- Guards an air opening on each shoulder of an unmanned helicopter. One feeds the engine, the other airs its bay.
- Port window corners (x to port, y aft of the mast, z up): (285, −326, 868), (168, −342, 931), (179, −534, 887), (264, −545, 832). Corner radius 14, seen square to a plane that rises aft at 6.3°. The starboard window is its mirror image.
- Under each window is a flat ledge that reaches 7 inside the window's edge and lies 3 below its lowest corner.
- The engine draws 0.066 m³/s. Keep out anything over 7 mm.
- Salt spray and rain. Twenty a year.

Since the ledge is flat, a flat sheet will do, and a flat sheet can be turned over: one shape serves both sides. I cut it by laser from 0.91 mm 5052, an alloy that stands salt well, and paint it black.

The holes are 6 mm, below the 7 mm limit, in staggered rows at 8.5 mm pitch. That leaves 2.5 mm of metal between them and opens 45 % of the field. With roughly 0.008 m² open, the engine's air passes at about 8 m/s, slow enough to cost little pressure.

The outline is drawn in 1.2 mm from the window, so the sheet drops in from outside. No hole comes closer than 5 mm to the edge, which leaves a plain border to glue onto the ledge.

The model, in build123d:

```python
"""Shoulder grille, drawn in the plane of the port ledge and not in the aircraft's axes: the origin lies on the ledge's plane amid the window's four corners, x runs to port and down, y aft, z outward."""

import math
from bisect import bisect
from functools import cache
from build123d import *

def sind(a):
    return math.sin(math.radians(a))


def cosd(a):
    return math.cos(math.radians(a))


def tand(a):
    return math.tan(math.radians(a))


X, Y, Z = Vector(1, 0, 0), Vector(0, 1, 0), Vector(0, 0, 1)


def outline(points, radius=0, on=Plane.XY):
    """A flat face from (u, v) or (u, v, corner radius)."""
    spots, edges, arcs = [Vector(p[0], p[1]) for p in points], [], []
    for k, (p, spot) in enumerate(zip(points, spots)):
        r = p[2] if len(p) > 2 else radius
        a, b = (spots[k - 1] - spot).normalized(), (spots[(k + 1) % len(spots)] - spot).normalized()
        half = a.get_angle(b) / 2
        arcs.append((spot + a * (r / tand(half)), spot + (a + b).normalized() * (r / sind(half) - r), spot + b * (r / tand(half))) if r else (spot, None, spot))
    for (start, mid, end), after in zip(arcs, arcs[1:] + arcs[:1]):
        edges += [Edge.make_three_point_arc(start, mid, end)] if mid else []
        edges += [Edge.make_line(end, after[0])] if (after[0] - end).length > 1e-6 else []
    face = Face(Wire(edges))
    return on * (face if face.normal_at().Z > 0 else -face)


SKIN = [
    (-1176, 616, 114, 612, 140, 598, 139, 556, 118, 545, 542),
    (-1135, 644, 128, 638, 162, 617, 161, 551, 136, 538, 534),
    (-1046, 683, 152, 676, 195, 661, 196, 551, 170, 532, 525),
    (-900, 753, 168, 744, 238, 722, 239, 569, 210, 529, 497),
    (-750, 824, 176, 813, 268, 769, 271, 600, 231, 517, 446),
    (-620, 884, 174, 868, 287, 799, 293, 624, 242, 498, 400),
    (-450, 947, 156, 920, 305, 831, 315, 646, 250, 464, 354),
    (-250, 1001, 144, 957, 318, 859, 330, 667, 254, 422, 329),
    (0, 1034, 140, 984, 322, 871, 334, 686, 251, 378, 324),
    (250, 1029, 136, 990, 311, 861, 320, 684, 240, 358, 324),
    (480, 994, 120, 968, 280, 832, 282, 666, 218, 350, 326),
    (680, 942, 100, 921, 233, 798, 231, 642, 188, 352, 332),
    (900, 862, 78, 845, 169, 726, 169, 610, 141, 374, 356),
    (1150, 770, 58, 757, 112, 665, 113, 576, 91, 426, 414),
    (1400, 716, 46, 706, 80, 636, 81, 556, 58, 488, 479),
    (1750, 694, 38, 686, 63, 639, 64, 548, 39, 519, 512),
    (2050, 683, 34, 677, 57, 642, 58, 549, 35, 524, 518),
    (2200, 671, 30, 665, 53, 641, 54, 556, 32, 533, 528),
    (2274, 652, 25, 647, 44, 629, 45, 572, 26, 554, 550),
]
END_L, END_IN, END_OUT = 14, 6, 6  # the blunt nose and tail: length of the rounding, how far it draws in, and ends past the table
NOSE_Y, TAIL_Y = SKIN[0][0] - END_OUT, SKIN[-1][0] + END_OUT
CREASE = (20, 14, 14, 24)  # how far the creases A to D are rounded off
DRAFT, RIDGE, NOSE_RAKE = 4.5, 1.5, 10  # the formed shells leave their tools
SEAM_Z, SEAM_SLOPE = 712, 6.3  # the seam under the mast, and its rise aft in degrees
SEAM = Plane((0, 0, SEAM_Z), x_dir=X, z_dir=(0, -sind(SEAM_SLOPE), cosd(SEAM_SLOPE)))
TAIL_START = 560


def seam_z(y):
    return SEAM_Z + y * tand(SEAM_SLOPE)


@cache
def skin_row(y):
    """The row at y, on smooth curves through the table that never overshoot it."""
    k = min(max(bisect([r[0] for r in SKIN], y) - 1, 0), len(SKIN) - 2)

    def rate(i, c):
        spans = [(SKIN[j + 1][0] - SKIN[j][0], SKIN[j + 1][c] - SKIN[j][c]) for j in (i - 1, i) if 0 <= j < len(SKIN) - 1]
        (g, p), (h, q) = [(run, rise / run) for run, rise in (spans[0], spans[-1])]
        return 3 * (g + h) / ((g + 2 * h) / p + (2 * g + h) / q) if p * q > 0 else 0

    h = SKIN[k + 1][0] - SKIN[k][0]
    t = (y - SKIN[k][0]) / h
    return [(1 + 2 * t) * (1 - t) ** 2 * SKIN[k][c] + t * (1 - t) ** 2 * h * rate(k, c) + t * t * (3 - 2 * t) * SKIN[k + 1][c] + t * t * (t - 1) * h * rate(k + 1, c) for c in range(1, 11)]


def skin_poles(y):
    """The port half of a section, crown to keel: the ends and poles of ten arcs."""
    top, *wz, keel = skin_row(y)
    a, b, c, d = [Vector(wz[k], y, wz[k + 1]) for k in (0, 2, 4, 6)]
    aft = min(max((y - TAIL_START - 40) / 400, 0), 1)  # behind the joint the seam fades into the side
    aft = aft * aft * (3 - 2 * aft)
    level = (1 - aft) * seam_z(min(y, TAIL_START + 40)) + aft * (b.Z + c.Z) / 2 - (1 - aft) * max(skin_row(TAIL_START + 40)[4] - b.Z, 0) * (y > TAIL_START + 40)
    lean = tand(DRAFT) * (1 - 0.7 * aft)
    s = Vector(math.log(math.exp(b.X + lean * (b.Z - level)) + math.exp(c.X + lean * (level - c.Z))), y, level)

    def swell(p, q, by):
        return (p + q) / 2 + Vector(p.Z - q.Z, 0, q.X - p.X) * by

    def crease(before, at, after, reach):
        ends = [at + (p - at).normalized() * reach * math.tanh(0.7 * (p - at).length / reach) for p in (before, after)]
        return [ends[0], at, ends[1], after]

    crown, belly = Vector(a.X / 2, y, top - a.X / 2 * tand(RIDGE)), Vector(0.68 * d.X, y, keel + 0.68 * d.X * tand(RIDGE))
    shoulder, upper, lower, bilge = swell(a, b, 0.04), (b + 3 * s) / 4, (c + 3 * s) / 4, swell(c, d, 0.025)
    return [Vector(0, y, top), crown, *crease(crown, a, shoulder, CREASE[0]), *crease(shoulder, b, upper, CREASE[1]), s, lower,
            *crease(lower, c, bilge, CREASE[2]), *crease(bilge, d, belly, CREASE[3]), Vector(0, y, keel)]


def skin_section(y, wall, side=0):
    """A closed section, drawn in by the wall square to the surface; side 1 or -1 ends just past the seam."""
    poles, fore, aft = skin_poles(y), skin_poles(y - 1), skin_poles(y + 1)
    out = [Vector(p.Z - q.Z, 0, q.X - p.X).normalized() for p, q in zip(poles, poles[1:])]
    end, steep = [max(1 - (min(y - NOSE_Y, TAIL_Y - y) - ahead) / END_L, 0) for ahead in (0, 0.7 * wall)]
    slopes = [abs((aft[k] - fore[k] + aft[k + 1] - fore[k + 1]).dot(n)) / 4 + 3 * END_IN / END_L * steep ** 2 for k, n in enumerate(out)]
    deep = [END_IN * end ** 3 + wall * math.hypot(1, slope) for slope in slopes]
    port = [poles[0] - Z * deep[0]]
    port += [p - (m + n) / (1 + m.dot(n)) * (g + h) / 2 for p, m, n, g, h in zip(poles[1:], out, out[1:], deep, deep[1:])]
    port += [poles[-1] + Z * deep[-1]]
    if side:
        port[10] += (port[10] - port[10 - side]).normalized() * (3 + wall)
        port = port[:11] if side > 0 else port[:9:-1]
    rake = tand(NOSE_RAKE) * math.exp((NOSE_Y - y) / 60) * (side < 0)
    port = [p + Y * rake * (seam_z(y) - p.Z) for p in port]
    starboard = [Vector(-p.X, p.Y, p.Z) for p in port[::-1]]
    arcs = [[Edge.make_bezier(*half[k:k + 3]) for k in range(0, len(half) - 1, 2)] for half in (port, starboard)]
    return Wire(arcs[0] + ([Edge.make_line(port[-1], starboard[0])] if side else []) + arcs[1])


def stations(first, last, step):
    count = round((last - first) / step)
    return [first + (last - first) * k / count for k in range(count + 1)]


END_STATIONS = (0, 2.5, 5.5, 9, 14, 21, 31, 45, 64, 90, 126, 174)


@cache
def fore_body(side, wall=0):
    """The fuselage ahead of the tail joint, above (1) or below (-1) the seam."""
    ys = [NOSE_Y + wall + d for d in END_STATIONS] + stations(NOSE_Y + 230, TAIL_START + 60, 70)
    return Solid.make_loft([skin_section(y + wall * (y == ys[-1]), wall, side) for y in ys])


NOSE_WINDOW = [(-165, -626, 877), (-130, -1050, 677), (130, -1050, 677), (165, -626, 877)]
SHOULDER_WINDOW = [(285, -326, 868), (168, -342, 931), (179, -534, 887), (264, -545, 832)]
WINDOW_R = {"nose": 20, "shoulder": 14}
GRILLE_T, MESH_D, MESH_PITCH = 0.91, {"nose": 9, "shoulder": 6}, {"nose": 12, "shoulder": 8.5}
RIM_LEDGE = 7


def inset(points, by):
    """A convex polygon drawn in on all sides."""
    spots = [Vector(p[0], p[1]) for p in points]
    ways = [((spots[k - 1] - p).normalized(), (spots[(k + 1) % len(spots)] - p).normalized()) for k, p in enumerate(spots)]
    return [tuple(p + (a + b) * (by / sind(a.get_angle(b))))[:2] for p, (a, b) in zip(spots, ways)]


def on_seam(point):
    return tuple(SEAM.to_local_coords(Vector(point)))[:2]


def skin_spot(side, start, way):
    """A plane that touches the skin where a ray from inside leaves it."""
    hits = fore_body(side).find_intersection_points(Axis(start, way))
    point, normal = max(hits, key=lambda hit: hit[0].dot(way))
    return Plane(point, z_dir=normal if normal.dot(way) > 0 else -normal)


def window_points(kind, hand=1):
    return [on_seam((hand * x, y, z)) for x, y, z in (NOSE_WINDOW if kind == "nose" else SHOULDER_WINDOW)]


@cache
def grille_plane(kind):
    """The flat seat of a grille, just under the lowest corner of its window."""
    spots = [skin_spot(1, SEAM.from_local_coords((*p, 5)), SEAM.z_dir).origin for p in inset(window_points(kind), 4)]
    normal = (spots[2] - spots[0]).cross(spots[3] - spots[1]).normalized()
    normal *= math.copysign(1, normal.Z)
    middle = sum(spots, Vector()) / 4
    return Plane(middle + normal * (min((p - middle).dot(normal) for p in spots) - 3), x_dir=Y.cross(normal), z_dir=normal)


def grille_points(kind, by):
    plane = grille_plane(kind)
    return [tuple(plane.to_local_coords(plane.intersect(Axis(SEAM.from_local_coords((*p, 0)), SEAM.z_dir))))[:2] for p in inset(window_points(kind), by)]


kind = "shoulder"

edge, pitch = grille_points(kind, 1.2), MESH_PITCH[kind]
field = outline(inset(edge, RIM_LEDGE + MESH_D[kind] / 2 - 2), WINDOW_R[kind])
grid = [((i + j % 2 / 2) * pitch, j * pitch * sind(60)) for j in range(-26, 27) for i in range(-15, 15)]
mesh = [Wire.make_circle(MESH_D[kind] / 2, Plane((*p, 0))) for p in grid if field.is_inside((*p, 0))]
with BuildPart() as part:
    extrude(Face(outline(edge, WINDOW_R[kind] + 1).outer_wire(), mesh), GRILLE_T, dir=Z, clean=False)

result = part.part
```
